This is one side wall of a quadrotor's square column, 240 mm tall and 62 mm wide between the front and back walls. Heights are from its lower edge.

- Floor plate: 1.5 mm thick, underside at 8, with a central tab 16 mm long.
- Five more 1.5 mm plates slide in from the back, undersides at 94.5, 106, 168, 203.5 and 235.5. Each has an ear that ends 9 mm in from the wall's back edge.
- Front and back walls: 1.5 mm thick, notched for 12 mm tabs at 35, 140 and 218.
- Arm blades cross the column's corners below the floor plate.
- A circuit board stands outside on M2.5 posts, 23 mm either side of the middle, at 36, 123 and 210.

The column carries up to 80 N in tension when the robot hangs. Air and leads should pass through. Ten a year.

Tension hardly loads this wall. Its weakest section, through the widest window and two screw holes, is 24.6 × 1.5 = 37 mm². Even all 80 N would make only 2 MPa. Light, insulating phenolic laminate 1.5 mm thick is therefore enough, drilled and routed from sheet.

The joints set the outline. Three 12 mm tabs on each edge square the wall to its neighbours. The floor plate gets a closed slot. The five plates above get slots open at the back edge, with a flared mouth, because they arrive after this wall is bonded. All slots are 1.7 mm wide, which leaves 0.2 mm for glue.

Below the floor plate the wall narrows to 40 mm at its lower edge, clear of the arm blades in the corners.

Four windows, 22 and 32 mm wide, save mass and let air and leads through. They stay between the slots and inside the two rows of 2.7 mm screw holes.

The model, in build123d:

```python
"""Left wall, seen from outside. y is the height in the robot: the wall's lower edge lies at y = 140, so take off 140 for heights from that edge. The back edge is at x = -31."""

from build123d import *

THIN, THICK = 1.5, 2.5
SLOT_PLAY = 0.2  # room for the sheet's scatter and the epoxy in a slot
RELIEF = 1.7  # notch at a tab's root, for the cutter
M25_CLEAR = 2.7
COLUMN, COLUMN_Z, COLUMN_H = 65, 140, 240
INSIDE = COLUMN - 2 * THIN
TAB, TAB_LEAD = 16, 0.4
EAR_Y, EAR_L = 25, 6  # the shelves slide in from the back, each on two ears and its front tab
CORNER_TABS, CORNER_TAB = (175, 280, 358), 12  # they square the walls to each other
FLOOR_Z, SHELF_Z, COLLAR_Z, BULKHEAD_Z, CAP_Z = 148, 234.5, (246, 308), 343.5, 375.5  # undersides
WINDOW_R = 3.5
LOW_WINDOW = (155, 227)
SIDE_WINDOWS = [(22, *LOW_WINDOW), (32, 253, 303), (32, 315, 338), (32, 350, 370)]  # width, from, to
VENT_D, VENT_PITCH, VENT_Z = 7.5, 11, (352, 363)
FRONT, RIGHT, BACK, LEFT = 0, 90, 180, 270
CONTROLLER = dict(at=(0, 190), size=(66, 62), holes=[(u, v) for u in (-16.5, 16.5) for v in (-27, 27)], ports={"bus in": (-26.5, 27.2), "bus out": (26.5, 27.2), "supply": (0, 26.8)})
MAIN = dict(at=(0, 263), size=(56, 186), holes=[(u, v) for u in (-23, 23) for v in (-87, 0, 87)], lying={"head": 90, "computer": 0, "hub": 180, "flight": 180, "motors": 0},
            ports={"supply": (10, -85), "bottom": (-10, -85), "flight": (-24.5, -67), "motors": (24.5, -58), "computer": (24.5, 58), "hub": (-24.5, -32), "head": (11, 87)})
COMPUTER = dict(at=(-9.5, 295), size=(44, 86), holes=[(u, v) for u in (-18, 18) for v in (-39, 39)], ports={"main": (-18.5, 26), "camera": (0, -39.5)},
                lying={"main": 180, "camera": 270})
POSITIONING = dict(at=(0, 293), size=(50, 64), holes=[(u, v) for u in (-21, 21) for v in (-28, 28)], ports={"hub": (21.5, -16), "upper ring": (21.5, 12), "lower ring": (21.5, -1)},
                   lying={"hub": 0, "upper ring": 0, "lower ring": 0})
HUB = dict(at=(0, 241), size=(56, 38), holes=[(u, v) for u in (-24, 24) for v in (-15.5, 15.5)], ports={"main": (24.5, -6.1), "positioning": (24.5, 6.1)}, lying={"main": 0, "positioning": 0})
WALL_BOARDS = [(FRONT, CONTROLLER), (FRONT, COMPUTER), (RIGHT, CONTROLLER), (RIGHT, POSITIONING), (RIGHT, HUB), (LEFT, MAIN)]


def tab_shape(length):
    """A tab with a lead-in that stands on the x axis, and the two cutter reliefs at its root."""
    with BuildSketch() as tab:
        Rectangle(length, 2 * THIN)
        chamfer(tab.vertices(), TAB_LEAD)
    with BuildSketch() as reliefs:
        with Locations((-(length + RELIEF) / 2, 0), ((length + RELIEF) / 2, 0)):
            Circle(RELIEF / 2)
    return tab.sketch, reliefs.sketch


def screw_places(board):
    return [(board["at"][0] + u, board["at"][1] + v) for u, v in board["holes"]]


def wall_outline(face, width, levels, windows):
    """A wall with its slots for the shelves, its corner joints, its windows and the holes for the boards on that face."""
    top, notch, back = COLUMN_Z + COLUMN_H, INSIDE / 2 - THICK, {RIGHT: 1, LEFT: -1}.get(face)
    half = [(20, COLUMN_Z), (notch, FLOOR_Z + 0.3), (width / 2, FLOOR_Z + 0.3), (width / 2, top)]
    tab, reliefs = tab_shape(CORNER_TAB)
    corners = [Pos(side * INSIDE / 2, z) * Rot(0, 0, -90 * side) for side in (-1, 1) for z in CORNER_TABS]
    with BuildSketch() as wall:
        Polygon(*half, *[(-u, z) for u, z in reversed(half)], align=None)
        with Locations(*[(0, z + THIN / 2) for z in (levels[:1] if back else levels)]):
            SlotCenterToCenter(TAB, THIN + SLOT_PLAY, mode=Mode.SUBTRACT)
        if back:
            with Locations(*[(back * INSIDE / 2, z + THIN / 2) for z in levels[1:]]):
                SlotCenterToCenter(INSIDE - 2 * EAR_Y + EAR_L, THIN + SLOT_PLAY, mode=Mode.SUBTRACT)
                RegularPolygon(THIN, 4, mode=Mode.SUBTRACT)  # lead-in
            with Locations(*corners):
                add(tab)
                add(reliefs, mode=Mode.SUBTRACT)
        else:
            with Locations(*corners):
                Rectangle(CORNER_TAB + SLOT_PLAY, 2 * THIN, align=(Align.CENTER, Align.MIN), mode=Mode.SUBTRACT)
                with GridLocations(CORNER_TAB + SLOT_PLAY - RELIEF, 0, 2, 1):
                    Circle(RELIEF / 2, mode=Mode.SUBTRACT)
        for wide, low, high in windows:
            with Locations((0, (low + high) / 2)):
                RectangleRounded(wide, high - low, WINDOW_R, mode=Mode.SUBTRACT)
        for board in [board for side, board in WALL_BOARDS if side == face]:
            with Locations(*screw_places(board)):
                Circle(M25_CLEAR / 2, mode=Mode.SUBTRACT)
        if face in (FRONT, BACK):
            with Locations((0, sum(VENT_Z) / 2)):
                with GridLocations(VENT_PITCH, VENT_Z[1] - VENT_Z[0], 5, 2):
                    Circle(VENT_D / 2, mode=Mode.SUBTRACT)
    return wall.sketch


LEVELS = (FLOOR_Z, SHELF_Z, *COLLAR_Z, BULKHEAD_Z, CAP_Z)

outline = wall_outline(LEFT, INSIDE, LEVELS, SIDE_WINDOWS)
with BuildPart() as wall:
    extrude(outline, amount=THIN)

result = wall.part
```
